You are designing the outer half of the robot's left hand: a closed, rigid mitten with the thumb to the front. The palm half follows your outline and is drawn to yours. Origin: elbow axis on the seam between the halves; the arm runs down, z outward.

The forearm's cuff ends 42.2 mm down. Its end wall is 1.6 mm thick, with an opening 16.1 mm wide and 6.05 mm deep on your side. The hand must hang in it and not turn. A gate scar up to 2.5 mm wide may stand on the cuff's face, 11.4 mm to the rear.

An oval silver shield, 25.6 × 21 mm, sits on the back of the hand, centred 54.8 mm down and 10.2 mm out, leaning 16° toward the knuckles. Its 6 mm ribbed peg is 56.2 mm down and ends 7 mm from the seam. One 2 mm screw comes from the palm side at 48.6 mm.

A child may lift or jerk the robot by this hand with 32 N, in any direction. 50,000 a year.

A flat-sided neck, 16 mm wide and 6 mm deep in this half, fills the cuff's opening and stops the hand turning. Behind the cuff's wall it widens by 2.2 mm into a flange, which carries the pull.

The worst jerk is sideways at the knuckles, 28 mm below the cuff: 32 × 28 = 900 N mm. The neck is split along the seam and nothing bonds its halves, so in a jerk outward or inward each bends by itself: a channel 16 × 6 mm with 1.6 mm walls and a modulus of about 27 mm³. With half the moment, 450 N mm, it sees 17 MPa. ABS yields at about 40 MPa, so it is strong enough, and tough when dropped.

The hand is injection moulded as a hollow half, mostly about 1.9 mm thick, and ends 70 mm below the elbow. The shield lies in an oval recess with 0.15 mm of play and a 1.6 mm floor; its peg presses into a 6 mm hole.

The screw's thread is here, in a slim 4.4 mm boss with a spigot that enters the palm. The top stops 0.25 mm below the cuff, and a pocket 0.4 mm deep clears the gate scar.

The part in FreeCAD (millimetres):

```python
"""Left fist back."""

import FreeCAD as App
import Part
from FreeCAD import Vector
from math import copysign, cos, degrees, hypot, pi, radians, sin, tan


def slope(angle):
    return tan(radians(angle))


THIN_WALL = 1.6
DRAFT, FACE_DRAFT, LEAST_DRAFT, SHUT_DRAFT = 0.7, 1.5, 0.6, 4  # the last where the halves of a mould shut on each other
PLAY = 0.15
FAR = 70  # beyond every shell
PILOT_D = 1.7
CLEAR_D = 2.3
BOSS_D, SPIGOT_H = 4.4, 1.2
CAP_PEG_D = 6  # hollow pegs of the silver caps
FOREARM = [(10.4, -8.7), (15.2, -33.4), (16.6, -33.8), (17.3, -35), (17.4, -41.4), (16.4, -42.2)]
WRIST, WRIST_FLANGE = (8, 6), 2.2
FIST_TOP = FOREARM[-1][1] - 0.25
CUFF_GATE_X = 11.4  # a pocket in the fist lies under the gate scar of the cuff
FIST = ((-70, 1.6, 0.5, 1.2, 2.6), (-69.8, 5, 1.5, 4.4, 2.7), (-69.3, 9, 2.9, 9, 2.8), (-68.2, 12.6, 4.8, 14, 2.9), (-66.5, 14.8, 6.9, 17.6, 3), (-64, 16.1, 9, 19.7, 3), (-61, 16.8, 10.8, 20.1, 3),
        (-58.6, 17, 11.9, 18.6, 3), (-56.8, 17, 12.5, 15.6, 3), (-55.4, 17, 13, 12, 3), (-53, 16.9, 13.6, 10.8, 3), (-49, 16.4, 14.1, 11.9, 3), (-45, 15.6, 14.2, 13, 2.8), (-41, 14.4, 14, 13.6, 2.6))
FIST_HOLLOW = ((-68.1, 1.6, 0.5, 1.2, 2.6), (-67.9, 5.2, 1.3, 4.6, 2.7), (-67.5, 8.4, 2.2, 8.2, 2.8), (-66.8, 11.2, 3.6, 12.2, 2.9), (-65.4, 13.3, 5.4, 15.9, 3), (-63.6, 14.3, 7.1, 17.8, 3), (-61.6, 14.9, 8.4, 18.2, 3),
               (-60, 15.1, 9.2, 17.4, 3), (-58.6, 15.1, 9.9, 15.2, 3), (-57.4, 15.2, 10.3, 11.8, 3), (-55.8, 15.2, 10.9, 9.6, 3), (-53, 15, 11.7, 9, 3), (-49, 14.5, 12.2, 10, 3),
               (-45, 13.7, 12.3, 11.1, 2.8), (-41, 12.6, 12.2, 11.7, 2.6))
THUMB_ROWS = ((10, -56.4, -43.6, 7, 2.4, 2.4, -50), (15, -55.6, -44.2, 6, 2.4, 2.4, -50), (18.5, -56.4, -45.4, 5.3, 2.3, 2.3, -51), (21, -58, -46.6, 5, 2.2, 2.2, -52.4), (23, -58.8, -48, 4.8, 2.2, 2.2, -53.6))  # along the thumb, which hooks toward the fingers
THUMB_TIP = (27.4, -55.4, -53.4, 0.8, 2.1)
FIST_SCREWS = [(0, -48.6)]
FIST_CAP = (25.6, 21)
FIST_CAP_Y = -54.8
FIST_CAP_SEAT = 10.2
FIST_CAP_TILT = 16
FIST_PEG = (0, FIST_CAP_Y - 1.4)


def outline(x0, y0, x1, y1, z, r=0):
    """A closed oblong wire, with corners of radius r."""
    if not r:
        return Part.makePolygon([Vector(x0, y0, z), Vector(x1, y0, z), Vector(x1, y1, z), Vector(x0, y1, z), Vector(x0, y0, z)])
    up = Vector(0, 0, 1)
    return Part.Wire([
        Part.makeLine(Vector(x0 + r, y0, z), Vector(x1 - r, y0, z)),
        Part.makeCircle(r, Vector(x1 - r, y0 + r, z), up, 270, 360),
        Part.makeLine(Vector(x1, y0 + r, z), Vector(x1, y1 - r, z)),
        Part.makeCircle(r, Vector(x1 - r, y1 - r, z), up, 0, 90),
        Part.makeLine(Vector(x1 - r, y1, z), Vector(x0 + r, y1, z)),
        Part.makeCircle(r, Vector(x0 + r, y1 - r, z), up, 90, 180),
        Part.makeLine(Vector(x0, y1 - r, z), Vector(x0, y0 + r, z)),
        Part.makeCircle(r, Vector(x0 + r, y0 + r, z), up, 180, 270),
    ])


def prism(oblong, z0, z1, draft=DRAFT, r=0):
    """The outline at z0, growing by its draft toward z1; a negative draft narrows it."""
    x0, y0, x1, y1 = oblong
    by = abs(z1 - z0) * slope(draft)
    return Part.makeLoft([outline(x0, y0, x1, y1, z0, r), outline(x0 - by, y0 - by, x1 + by, y1 + by, z1, r)], True, True)


def post(d, z0, z1, at=(0, 0), draft=DRAFT):
    """A round post or hole, d across at z0, growing by its draft toward z1."""
    (low, r0), (high, r1) = sorted([(z0, d / 2), (z1, d / 2 + abs(z1 - z0) * slope(draft))])
    return Part.makeCone(r0, r1, high - low, Vector(at[0], at[1], low))


def level(y):
    """All that lies above y; its face leans by the draft."""
    y += 2 * slope(DRAFT)
    corners = [(-2 * FAR, y), (2 * FAR, y), (2 * FAR, y + FAR), (-2 * FAR, y + FAR), (-2 * FAR, y)]
    face = Part.Face(Part.makePolygon([Vector(u, v, -2) for u, v in corners]))
    return face.extrude(Vector(0, -FAR * slope(DRAFT), FAR))


def spline(points, first, last):
    """A cubic spline with evenly spaced knots at the points and the given end tangents."""
    count = len(points)
    ways, shares = [first], [0]
    for i in range(1, count - 1):
        share = 1 / (4 - shares[-1])
        ways.append(((points[i + 1] - points[i - 1]) * 3 - ways[-1]) * share)
        shares.append(share)
    ways.append(last)
    for i in range(count - 2, 0, -1):
        ways[i] = ways[i] - ways[i + 1] * shares[i]
    poles = [points[0], points[0] + first * (1 / 3)]
    for i in range(1, count - 1):
        poles.append(points[i] * 2 - points[i + 1] + (ways[i] * 2 + ways[i + 1]) * (1 / 3))
    poles += [points[-1] - last * (1 / 3), points[-1]]
    curve = Part.BSplineCurve()
    curve.buildFromPolesMultsKnots(poles, [4] + [1] * (count - 2) + [4], [float(i) for i in range(count)], False, 3)
    return curve.toShape()


def section(y, x0, x1, high, n0, n1, crest, lean, sink):
    """One rib of a sculpted body: two quarter superellipses that lean in from the parting plane."""
    fine, lean = [], min(lean * high, 0.4 * min(x1 - crest, crest - x0))
    for k in range(401):
        turn = k * pi / 400
        reach, n = (x1 - crest, n1) if k < 200 else (crest - x0, n0)
        rise = sin(turn) ** (2 / n) if 0 < k < 400 else 0
        out = abs(cos(turn)) ** (2 / n)
        fine.append(Vector(crest + (reach - lean * rise) * copysign(out, cos(turn)), y, (high + sink) * rise - sink))
    steps = [b - a for a, b in zip(fine, fine[1:])]
    bends = [0] + [degrees(a.getAngle(b)) for a, b in zip(steps, steps[1:])]
    total = sum(step.Length for step in steps)
    run = [0]
    for step, bend in zip(steps, bends):
        run.append(run[-1] + step.Length / total + bend / 400)
    points, i = [fine[0]], 0
    for k in range(1, 18):
        s = run[-1] * k / 18
        while run[i + 1] <= s:
            i += 1
        points.append(fine[i] + steps[i] * ((s - run[i]) / (run[i + 1] - run[i])))
    points.append(fine[-1])
    first = Vector(-lean, 0, high).normalize() * (points[1] - points[0]).Length
    last = Vector(-lean, 0, -high).normalize() * (points[-1] - points[-2]).Length
    return Part.Wire([spline(points, first, last), Part.makeLine(fine[-1], fine[0])])


def laid(rows, wall=0, top=None, count=26):
    """The rows moved in by a wall, closed by their tip and evenly spaced."""
    def moved(k, i, way):
        a, b = rows[max(k - 1, 0)], rows[min(k + 1, len(rows) - 1)]
        at_tip = k == len(rows) - 1 and top
        return rows[k][i] + way * wall * (1 if at_tip else hypot(1, (b[i] - a[i]) / (b[0] - a[0])))

    def closing(row, tip):
        *end, n = tip
        end[0] -= wall
        turns = [radians(a) for a in range(10, 91, 8)]
        return [(row[0] + (end[0] - row[0]) * sin(t) ** (2 / n), *(e + (r - e) * abs(cos(t)) ** (2 / n) for r, e in zip(row[1:4], end[1:])), *row[4:]) for t in turns]

    flat = [(r[0], moved(k, 1, 1), moved(k, 2, -1), moved(k, 3, -1), *r[4:]) for k, r in enumerate(rows)]
    if top:
        flat += closing(flat[-1], top)
    steps = [hypot(b[0] - a[0], max(abs(v - u) for u, v in zip(a[1:4], b[1:4]))) for a, b in zip(flat, flat[1:])]
    rates = [[(v - u) / h for u, v in zip(a, b)] for a, b, h in zip(flat, flat[1:], steps)]
    slopes = [rates[0], *([2 * p * q / (p + q) if p * q > 0 else 0 for p, q in zip(a, b)] for a, b in zip(rates, rates[1:])), rates[-1]]
    out = []
    for i in range(count):
        s, k = i * sum(steps) / (count - 1), 0
        while k < len(steps) - 1 and s > steps[k]:
            s, k = s - steps[k], k + 1
        t, h = s / steps[k], steps[k]
        out.append([(1 + 2 * t) * (1 - t) ** 2 * a + t * (1 - t) ** 2 * h * p + t * t * (3 - 2 * t) * b + t * t * (t - 1) * h * q for a, b, p, q in zip(flat[k], flat[k + 1], slopes[k], slopes[k + 1])])
    return out


def hull(rows, wall=0, top=None, sink=0):
    """Half of a sculpted body. A wall moves its surface in; sink lets it run on below the parting plane."""
    return Part.makeLoft([section(*row, slope(FACE_DRAFT), sink) for row in laid(rows, wall, top)], True, False, False, 8)


def pilots(places, mouth, depth):
    """Pilot holes with a lead-in."""
    return [cut for at in places for cut in (post(PILOT_D, mouth, mouth + depth, at, -LEAST_DRAFT), post(CLEAR_D, mouth, mouth + 0.5, at, -40))]


def fist_hull(table, sink=0):
    return hull([(y, -wide, wide, high, n, n, 0) for y, wide, high, _, n in table], sink=sink)


def thumb(wall=0, sink=0):
    return hull(THUMB_ROWS, wall, top=THUMB_TIP, sink=sink).rotated(Vector(0, 0, 0), Vector(0, 0, 1), 90)


def oval(size, by=0, floor=0, draft=DRAFT):
    """An upright oval body on the slanted seat of the fist's cap, growing by its draft."""
    rims = []
    for z in (FIST_CAP_SEAT - 6, FIST_CAP_SEAT + 6):
        major, minor = (s / 2 + by + (z - FIST_CAP_SEAT) * slope(draft) for s in size)
        rims.append(Part.Wire([Part.Ellipse(Vector(0, FIST_CAP_Y, z), major, minor).toShape()]))
    above = Part.makeBox(2 * FAR, 2 * FAR, FAR, Vector(-FAR, -FAR, floor))
    above.Placement = App.Placement(Vector(0, FIST_CAP_Y, FIST_CAP_SEAT), App.Rotation(Vector(1, 0, 0), FIST_CAP_TILT))
    return Part.makeLoft(rims, True, True).common(above)


def cuff_gate_pocket():
    return prism((CUFF_GATE_X - 1.7, FIST_TOP - 0.4, CUFF_GATE_X + 1.7, FIST_TOP + 0.6), 1.6, -1, SHUT_DRAFT)


def fist_peg_hole():
    return Part.makeCylinder(CAP_PEG_D / 2, 4.4, Vector(*FIST_PEG, FIST_CAP_SEAT - 3.4))


def fist_half():
    (wide, high), end = WRIST, FOREARM[-1][1] + THIN_WALL + 0.05

    room = fist_hull(FIST_HOLLOW, sink=1).fuse(thumb(THIN_WALL, sink=0.6)).removeSplitter()
    room = room.cut(oval(FIST_CAP, THIN_WALL, -THIN_WALL))
    room = room.cut(level(FIST_TOP - THIN_WALL))
    room = room.fuse(prism((-wide + THIN_WALL, FIST_TOP - 2.2, wide - THIN_WALL, end + 0.4), -1, high - THIN_WALL, -DRAFT)).removeSplitter()
    room = room.cut([post(BOSS_D, 0, FAR, at) for at in FIST_SCREWS])

    fist = fist_hull(FIST).fuse(thumb()).removeSplitter()
    fist = fist.cut(oval(FIST_CAP, PLAY))
    fist = fist.cut([level(FIST_TOP), cuff_gate_pocket()])
    wrist = prism((-wide, FIST_TOP - 1, wide, end + 1), high, 0, LEAST_DRAFT)
    flange = prism((-wide - WRIST_FLANGE, end, wide + WRIST_FLANGE, end + 1.7), 0, high + WRIST_FLANGE, -DRAFT, r=0.4)
    fist = fist.fuse([wrist, flange]).removeSplitter()
    fist = fist.cut(room)
    fist = fist.fuse([post(BOSS_D, 0, -SPIGOT_H, at, -4) for at in FIST_SCREWS]).removeSplitter()
    fist = fist.cut(pilots(FIST_SCREWS, -SPIGOT_H, 10) + [fist_peg_hole()])
    return fist.removeSplitter()


result = fist_half()
Part.show(result)
```
